Two identical side plates hang a robot's 3.5 kg head on its tilt shaft, so 400 are needed a year. From the shaft's axis and the plate's inner face: a 28 × 7 mm bearing lies flush with the inner face; the head's mounting plate lies 38.5 mm ahead, with M4 screws 14 mm above and below the axis and 5 mm outboard. On one side an encoder, with M3 screws 18.5 mm above and below the axis, mounts 10 mm outboard; on the other a coupling starts at 13 mm. Behind the axis a fixed guard leaves a radius of 27 mm. The neck, 1 mm inboard, has an 18 mm pocket, 4 mm deep and 20 mm behind the axis at mid-travel, which must end the 35° tilt 3° past each end against 7 N m.

Bearing, encoder and end stop all refer to the same axis, so I mill them in one clamping from 6061 aluminium. The encoder fixes the thickness at 10 mm, which leaves 3 mm to the coupling on the other side, and one part serves both.

The bearing presses into a 7 mm deep seat, against the shoulder of a 25 mm bore. The plate is 46 mm high, so 3 mm of metal remains outside the encoder's M3 threads. Its rear corners are rounded to 18 mm and reach 25 mm from the axis. Left square they would reach 32.5 mm and strike the guard.

A hole for a 4 mm dowel lies 18.5 mm behind the axis. The dowel runs in the neck's pocket and allows 41° in all. At 7 N m it takes 380 N, or 30 MPa in shear. Two M4 threads, 12 mm deep, take the mounting plate's screws.

The part in OpenSCAD (millimetres):

```openscad
// Tilt cheek. Its origin is on the shaft's axis at the inner face; x points ahead and z outboard.

$fn = 96;
eps = 0.01;

SIDES = [1, -1];  // above and below the shaft's axis

LEAD_IN = 0.5;
TIGHT = 0.01;
DOWEL_D = 4;
LUG_H = 16;
TILT_BEARING = [15, 28, 7];  // 6902
STOP_PIN_R = 18.5;
CHEEK_T = 10;
CHEEK_W = 46;
CHEEK_R = 18;
CHEEK_SCREW = 14;
CHEEK_THREAD = 12;
ENCODER_HOLES = [[0, 18.5], [0, -18.5]];
HEAD_WALL = 2.5;
HEAD_FRONT = 60;
PLATE_T = 3;
PLATE_Z = HEAD_FRONT - HEAD_WALL - LUG_H - PLATE_T;

CHEEK_SEAT = TILT_BEARING[1] - TIGHT;
CHEEK_BORE = TILT_BEARING[1] - 3;

// Holes through the cheek's thickness.
module drill(points, d) {
    for (p = points)
        translate([p[0], p[1], -eps])
            cylinder(d = d, h = CHEEK_T + 2 * eps);
}

// Blind holes from the underside, z = 0.
module drill_up(points, d, depth) {
    for (p = points)
        translate([p[0], p[1], -eps])
            cylinder(d = d, h = depth + eps);
}

module outline() {
    hull() {
        for (side = SIDES)
            translate([CHEEK_R - CHEEK_W / 2, side * (CHEEK_W / 2 - CHEEK_R)])
                circle(CHEEK_R);
        translate([0, -CHEEK_W / 2])
            square([PLATE_Z, CHEEK_W]);
    }
}

module cheek() {
    difference() {
        linear_extrude(CHEEK_T) outline();

        drill([[0, 0]], CHEEK_BORE);
        drill_up([[0, 0]], CHEEK_SEAT, TILT_BEARING[2]);

        // lead-in of the bearing's seat
        translate([0, 0, -eps])
            cylinder(r1 = CHEEK_SEAT / 2 + LEAD_IN + eps, r2 = CHEEK_SEAT / 2, h = LEAD_IN + eps);

        drill(ENCODER_HOLES, 3);
        drill([[-STOP_PIN_R, 0]], DOWEL_D - TIGHT);

        // screws into the foot
        for (side = SIDES)
            translate([PLATE_Z - CHEEK_THREAD, side * CHEEK_SCREW, CHEEK_T / 2])
                rotate([90, 0, 90])
                    cylinder(d = 4, h = CHEEK_THREAD + eps);
    }
}

cheek();
```
